At the root of a drone's detachable right rear wing, this part ties the wing's spar to two tubes from the fuselage. Heights and fore-and-aft positions are from the axis of the 25 mm tube; the other, 16 mm across, is 151 mm aft and 14 mm below. Their fuselage sleeves end 235 mm outboard of the centre line, in rings 34 and 25 mm across whose inboard faces are at 225 mm. Wing sleeves of 28 and 19 mm begin at 235 mm. M5 screws from above, at 222 mm, must drop behind the rings. The 32 mm spar begins at 206 mm, 36 mm aft and 5 mm below, and runs outboard 2.3° aft and 0.6° up from the tubes' direction. A cable plug, 96 mm aft and 19 mm below, has two screws 30 mm apart, seated at 172 mm. The skins are about 95 mm apart at the 25 mm tube and 60 mm at the other. In a gust the spar's end presses with 800 N. Rain gets in from above; 60 a year.

Three tubes, two screws and a plug meet here at slightly different angles, between curved skins. Milling that would take many set-ups, so I sinter it in PA12 as one piece.

A web 4 mm thick reaches from skin to skin and is bonded to both. Bosses grow out of it: 40 mm across for the spar and the main tube, 31 mm for the second tube. The main ring's bore and the spar's leave about 4 mm of wall between them. The 800 N bears on more than 30 mm of the 32 mm spar, under 1 MPa.

The ring bores are 0.4 mm larger than the rings, with a lead-in at their mouths, so the wing slides on easily. Past the rings they narrow to seat the wing's sleeves. Each lock screw turns in a metal insert at the bottom of a 20 mm square well, because nylon threads would wear with every rigging. A 3 mm hole drains each well inboard through the web. With an inboard wall of 2.5 mm like the other three, well and web would stand 6 mm apart there, and the rain would drip between them into the wing. So each well's inboard wall is 8 mm thicker, about 2 mm of it in the web, and the hole runs unbroken to the web's inboard face. Two 10 mm posts reach inboard to the plug's screws.

The model, in FreeCAD:

```python
"""Right rear root block, built as the left one and mirrored.

It lies in the wing's frame: x = 0 is the drone's centre line, with the right wing at negative x; y runs aft from the nose, z up from the chord plane.
At its lock screw, the 25 mm tube's axis lies at y = 2003.5, z = 7.7.
"""

import math
import FreeCAD as App
import Part
from FreeCAD import Vector

WING_WALL = 1.2
BOND = 0.1  # glue line between a skin and what is bonded into it
THICKEST = 0.35  # of the chord
TRAILING = 1.1  # half the thickness of a trailing edge
ROWS = ((85, 1660, 2425, 172), (200, 1757, 2322, 99), (300, 1838, 2283, 71), (420, 1891, 2260, 57), (600, 1928, 2234, 47),
        (800, 1954, 2219, 42), (1042, 1974, 2222, 39), (1700, 2029, 2240, 32), (2440, 2094, 2258, 24))  # x, leading edge, trailing edge, thickness
ABOVE, HEIGHT, INCIDENCE, DIHEDRAL = 0.62, 577, 2.5, 0.7  # set so that it cruises with its surfaces level
SPAR_LINE = ((204, 2040), (1950, 2108), 4)  # two points in plan, and the height
SPAR_D, SPAR_FROM = 32, 206
MOUTH, LOCK = 194, 222
WEB, FIRST, LAST = 200, 1905, 2200
TUBES = ((2002, 500, 25), (2153, 486, 16))  # y, z, diameter
LEAD_IN = 1
SLEEVE_WALL = 1.5
SLIDE = 0.2
RING_WALL = 3
LOCK_SEAT = 14
LOCK_RECESS = 20
SLEEVE_JOINT = 13  # so far outboard of the lock screw's axis the fuselage's sleeve butts on the wing's
INSERT_D, INSERT_L = 6, 8
LANE_Y, LANE_Z, LANE_D = 2096, -5, 10
SOCKET_Y, SOCKET_Z, SOCKET_D, PLUG_BACK = 2098, 481, 16, 172
PLUG_POST_D = 10

# The frame of a left wing: x along the span, y aft, z off the chord plane.
WING_PLACE = App.Placement(Vector(0, 0, HEIGHT),
                           App.Rotation(Vector(1, 0, 0), -INCIDENCE) * App.Rotation(Vector(0, 1, 0), -DIHEDRAL))
TO_WING = WING_PLACE.inverse()


def along(rows, at):
    """The columns of rows at a value of the first, on curves that never overshoot."""
    k = min(max(sum(r[0] <= at for r in rows) - 1, 0), len(rows) - 2)
    step = rows[k + 1][0] - rows[k][0]
    t = (at - rows[k][0]) / step

    def slope(j, i):
        spans = [(rows[m + 1][0] - rows[m][0], rows[m + 1][i] - rows[m][i]) for m in (max(j - 1, 0), min(j, len(rows) - 2))]
        (h0, p), (h1, q) = [(h, rise / h) for h, rise in spans]
        return 3 * (h0 + h1) / ((h0 + 2 * h1) / p + (2 * h0 + h1) / q) if p * q > 0 else 0

    return [(1 + 2 * t) * (1 - t) ** 2 * rows[k][i] + t * (1 - t) ** 2 * step * slope(k, i)
            + t * t * (3 - 2 * t) * rows[k + 1][i] + t * t * (t - 1) * step * slope(k + 1, i)
            for i in range(1, len(rows[0]))]


def fullness(side):
    return 2 if side > 0 and ABOVE > 0.5 else 2.3


def aerofoil(u, high, full):
    """Height over the chord plane at u of the chord."""
    if u < THICKEST:
        return high * (1 - (1 - max(u, 0) / THICKEST) ** full) ** (1 / full)
    s = (u - THICKEST) / (1 - THICKEST)
    return TRAILING + (high - TRAILING) * (1 - 1.5 * s * s + 0.5 * s ** 3)


def wing_z(side, x, y, inset):
    """z of the upper (side 1) or lower (-1) surface in the wing's frame, moved in by inset."""
    def high(x, y):
        le, te, thick = along(ROWS, x)
        return aerofoil((y - le) / (te - le), thick * (ABOVE if side > 0 else 1 - ABOVE), fullness(side))

    downhill = complex(high(x - 0.05, y) - high(x + 0.05, y), high(x, y - 0.05) - high(x, y + 0.05))
    rim = [(inset * math.sin(a) * downhill / (abs(downhill) or 1), inset * math.cos(a)) for a in steps(0, 1.5, 10)]
    return side * min(high(x + way.real, y + way.imag) - drop for way, drop in rim)


def steps(first, last, count):
    return [first + (last - first) * k / count for k in range(count + 1)]


def curve(points):
    spline = Part.BSplineCurve()
    spline.interpolate(Points=points, Parameters=[float(k) for k in range(len(points))])
    return spline.toShape()


def rod(start, end, d):
    """A cylinder from one point to another."""
    way = end - start
    return Part.makeCylinder(d / 2, way.Length, start, way)


def spar_point(x):
    (x0, y0), (x1, y1), z = SPAR_LINE
    return Vector(x, y0 + (x - x0) * (y1 - y0) / (x1 - x0), z)


def joiner_point(x, tube, up=0):
    """A point on a joiner's axis, or above it, in the wing's frame."""
    y, z, _ = tube
    return TO_WING.multVec(Vector(x, y, z + up))


def plug_screw_ys():
    return [SOCKET_Y + way * (SOCKET_D + PLUG_POST_D + 4) / 2 for way in (-1, 1)]


def room_section(x, first, last, inset):
    """The outline of what fits between the skins at x."""
    ys = [first + (last - first) * s ** 1.5 for s in steps(0.05, 1, 14)]
    ys = [first + (y - ys[0]) * (last - first) / (last - ys[0]) for y in ys]
    upper = [Vector(x, y, wing_z(1, x, y, inset)) for y in ys]
    lower = [Vector(x, y, wing_z(-1, x, y, inset)) for y in ys[::-1]]
    return Part.Wire([curve(upper), Part.LineSegment(upper[-1], lower[0]).toShape(),
                      curve(lower), Part.LineSegment(lower[-1], upper[0]).toShape()])


def wing_room(xs, first, last, inset=WING_WALL + BOND):
    """The room between the skins, lofted through xs."""
    return Part.makeLoft([room_section(x, first, last, inset) for x in xs], True, False, False, 8)


def lock_well(tube, floor, wide, inboard=0):
    y, z, _ = tube
    deep = 120
    well = Part.makeBox(wide + inboard, wide, deep, Vector(LOCK - wide / 2 - inboard, y - wide / 2, z + floor))
    well = well.makeFillet(3, [e for e in well.Edges if abs(e.Length - deep) < 1e-6])
    return well.transformed(TO_WING.toMatrix())


def ring_d(tube):
    return tube[2] + 2 * (SLEEVE_WALL + RING_WALL)


def make_left_rear_root_block():
    """Takes the spar's root, the ends of the fuselage's sleeves and of the wing's, the lock screws and the wing's plug."""
    joint = LOCK + SLEEVE_JOINT

    block = Part.makeBox(4, LAST - FIRST + 10, 300, Vector(WEB, FIRST - 5, -150))
    block = block.fuse(rod(spar_point(WEB - 3), spar_point(WEB + 40), SPAR_D + 8))
    for tube in TUBES:
        block = block.fuse(rod(joiner_point(MOUTH, tube), joiner_point(joint + 16, tube), ring_d(tube) + 6))
        block = block.fuse(lock_well(tube, 1, LOCK_RECESS + 5, 8))  # its inboard wall runs into the web, so that the drain is unbroken
    block = block.removeSplitter()
    block = block.common(wing_room(steps(WEB - 14, WEB + 62, 6), FIRST, LAST))

    block = block.cut(rod(spar_point(SPAR_FROM), spar_point(WEB + 90), SPAR_D + 2 * BOND))
    for tube in TUBES:
        d = tube[2]
        bore, seat = ring_d(tube) + 2 * SLIDE, d / 2 + LOCK_SEAT
        block = block.cut(rod(joiner_point(0, tube), joiner_point(joint, tube), bore))
        mouth = joiner_point(MOUTH - 0.2, tube)
        block = block.cut(Part.makeCone(bore / 2 + LEAD_IN + 0.2, bore / 2 - 0.2, LEAD_IN + 0.4,
                                        mouth, joiner_point(joint, tube) - mouth))
        block = block.cut(rod(joiner_point(joint - 1, tube), joiner_point(400, tube), d + 2 * SLEEVE_WALL + BOND))
        block = block.cut(rod(joiner_point(LOCK, tube), joiner_point(LOCK, tube, 130), 5.5))
        block = block.cut(rod(joiner_point(LOCK, tube, seat - INSERT_L), joiner_point(LOCK, tube, seat + 1), INSERT_D))
        block = block.cut(lock_well(tube, seat, LOCK_RECESS))
        block = block.cut(rod(joiner_point(0, tube, seat + 2), joiner_point(LOCK - 6, tube, seat + 2), 3))  # rain leaves the well here
    for y, z, d in (LANE_Y, LANE_Z, LANE_D + 5), (FIRST + 28, 8, 30):
        block = block.cut(rod(Vector(WEB - 1, y, z), Vector(WEB + 5, y, z), d))

    for y in plug_screw_ys():
        post = TO_WING.multVec(Vector(PLUG_BACK, y, SOCKET_Z))
        post_end = TO_WING.multVec(Vector(PLUG_BACK + WEB + 2 - post.x, y, SOCKET_Z))
        screw_end = TO_WING.multVec(Vector(PLUG_BACK + 12, y, SOCKET_Z))
        block = block.fuse(rod(post, post_end, PLUG_POST_D))
        block = block.cut(rod(post, screw_end, 2.3))
    return block.removeSplitter()


piece = make_left_rear_root_block()

result = piece.mirror(Vector(0, 0, 0), Vector(1, 0, 0))
Part.show(result)
```
